A robot joint needs a red band that marks its bus type all round and also fills the gap between the rear housing and the cap. From the housing's end face, which is 52 mm outside and 49 inside, the cap's shoulder sits 2.5 mm higher, and the cap's 48.95 mm spigot passes through the band. Two screws press the stack together with about 3 kN; nothing may stand out past 52 mm, and 1,200 a year are wanted for indoor use.

A colour that can't peel and a length that stays put under 3 kN point to a solid ring, not paint or a label. It is turned from 6061-T6 tube, which wastes little for so thin a wall, then polished and anodised red.

The 49 mm bore centres it on the cap's spigot, with 0.3 mm chamfers at both ends. Outside, two rounded ridges reach 52 mm, flush with the body, and fall 0.25 mm to their roots. They catch the light and set the band off from the plain faces beside it.

At the end faces the metal runs from 24.8 to 25.75 mm radius, an area of 151 mm². The clamp load therefore averages 3,000/151 = 20 MPa, which is low for this alloy.

The part in build123d (millimetres):

```python
"""Red ring, on the joint's axis; the rear housing's end face is at z = 60, and the cap lies above."""

from build123d import *

LEAD_IN = 0.3
BODY_D = 52
Z_RED = 60
Z_CAP = 62.5
RIDGES, RIDGE_H = 2, 0.25
BOARD_ROOM_D = 49


def profile(outside, inside):
    """Outer and inner outline of a turned piece, each rising, from corners (diameter, z) or (diameter, z, chamfer)."""
    corners = outside + inside[::-1]
    points = [Vector(c[0] / 2, c[1]) for c in corners]
    cut = []
    for k, (corner, here) in enumerate(zip(corners, points)):
        neighbours = (points[k - 1], points[(k + 1) % len(points)])
        ends = [here + (p - here).normalized() * corner[2] for p in neighbours] if len(corner) > 2 else [here]
        cut.append([(round(p.X, 4), round(p.Y, 4)) for p in ends])
    return sum(cut[:len(outside)], []), sum(cut[len(outside):], [])[::-1]


RIDGE_W = (Z_CAP - Z_RED) / RIDGES
RIDGE_R = RIDGE_H / 2 + RIDGE_W ** 2 / (8 * RIDGE_H)
RIDGE_ROOTS = [(BODY_D / 2 - RIDGE_H, Z_RED + k * RIDGE_W) for k in range(RIDGES + 1)]
RED_BORE = profile([(BODY_D, Z_RED), (BODY_D, Z_CAP)], [(BOARD_ROOM_D, Z_RED, LEAD_IN), (BOARD_ROOM_D, Z_CAP, LEAD_IN)])[1]

with BuildPart() as ring:
    with BuildSketch(Plane.XZ):
        with BuildLine():
            for low, high in zip(RIDGE_ROOTS, RIDGE_ROOTS[1:]):
                RadiusArc(low, high, -RIDGE_R)
            Polyline(RIDGE_ROOTS[0], *RED_BORE, RIDGE_ROOTS[-1])
        make_face()
    revolve(axis=Axis.Z)

result = ring.part
```
